This piece joins a walking robot's foot to its ankle joint. Measured from the crossing of the ankle's axes, it holds two 12 mm pins on the fore-and-aft axis, one at each end of a cross 52 mm long over its bushes that lets the foot roll 20° either way; it takes the M8 studs of two push rods, whose collars seat 25 mm to each side, 46 mm ahead and 13 mm below; and it stands on a foot plate 59 mm below, which has holes for four M6 screws 17 mm to each side, 33 mm behind and 38 mm ahead. Each rod pushes or pulls with up to 2.3 kN and the floor presses with up to 720 N at the toe, 166 mm ahead; we need 40 a year for indoor use.

The pins must stay in line while the rods work beside one of them, so both pin seats and both stud seats belong in one piece. I mill it from 7075-T6 as a U, open at the top for the cross. The gap is 52.2 mm, which leaves 0.1 mm at each end.

The front upright is 27.9 mm long because the studs enter it 46 mm ahead of the axis; the rear one only holds a pin, and 13.9 mm is enough. The pin bores are 11.97 mm, a press fit. The flanks stand 25 mm out, where the rods' collars seat, and have M8 threads 10 mm deep.

The floor is 8 mm thick, with 10 mm radii up into the uprights. The M6 threads lie under the uprights, where there is depth for 14 mm. With the toe loaded, the plate pries about the front edge: 720 × 112/87 = 0.93 kN on the two rear screws together, which is light for M6.

The part in CadQuery (millimetres):

```python
"""Ankle bracket."""

import math
import cadquery as cq

PITCH = {2: 0.4, 2.5: 0.45, 3: 0.5, 4: 0.7, 5: 0.8, 6: 1, 8: 1.25, 10: 1.5}
CORE = {2: 1.6, 2.5: 2.05, 3: 2.5, 4: 3.3, 5: 4.2, 6: 5, 8: 6.8, 10: 8.5}
PRESS = 0.03


def polar(radius, angle):
    return radius * math.cos(math.radians(angle)), radius * math.sin(math.radians(angle))


def both(*spots):
    """The spots and their mirror images."""
    return [(side * u, *rest) for u, *rest in spots for side in (1, -1)]


def tapped(spots, depth, size):
    """Blind threads of a depth along the workplane's normal, drilled three pitches deeper."""
    thread = spots.circle(size / 2).extrude(depth)
    core = spots.circle(CORE[size] / 2).extrude(depth + math.copysign(3 * PITCH[size], depth))
    return thread.union(core)


SPAR_BACK = -20
CRANK, CRANK_T, ROD_FOOT_Z = 34, 16, -13
STUD = 8
STUD_REACH = 9
ROD_Y = SPAR_BACK - 1 - CRANK_T - STUD_REACH
PIVOT = 12
CROSS_LONG = 25
FOOT_TOP = -59
HEEL_BLOCK = 40
TOE_BLOCK = -54
FOOT_SCREWS = both((17, 33), (17, -38))

half, gap = CRANK - STUD_REACH, CROSS_LONG + 1.1

# where the flank from the shoulder (half, -6) touches the pivot boss
touch = math.degrees(math.atan2(-6, half) + math.acos(13 / math.hypot(half, 6)))
touch_x, touch_z = polar(13, touch)

bracket = (
    cq.Workplane("XZ", origin=(0, HEEL_BLOCK, 0))
    .moveTo(-half, -6)
    .lineTo(-half, FOOT_TOP)
    .lineTo(half, FOOT_TOP)
    .lineTo(half, -6)
    .lineTo(touch_x, touch_z)
    .threePointArc((0, 13), (-touch_x, touch_z))
    .close()
    .moveTo(0, 0)
    .circle((PIVOT - PRESS) / 2)
    .moveTo(0, -31)
    .circle(18 / 2)
    .extrude(HEEL_BLOCK - TOE_BLOCK)
)

# the gap between the toe and heel blocks
bracket = bracket.cut(
    cq.Workplane("XY", origin=(0, 0, FOOT_TOP + 8))
    .box(2 * half, 2 * gap, 40 - (FOOT_TOP + 8), centered=(True, True, False))
    .edges("|X")
    .fillet(10)
)

for side in (1, -1):
    stud = cq.Workplane("YZ", origin=(side * half, 0, 0)).pushPoints([(ROD_Y, ROD_FOOT_Z)])
    bracket = bracket.cut(tapped(stud, -side * (STUD + 2), STUD))

screws = cq.Workplane("XY", origin=(0, 0, FOOT_TOP)).pushPoints(FOOT_SCREWS)
bracket = bracket.cut(tapped(screws, 14, 6))

result = bracket
```
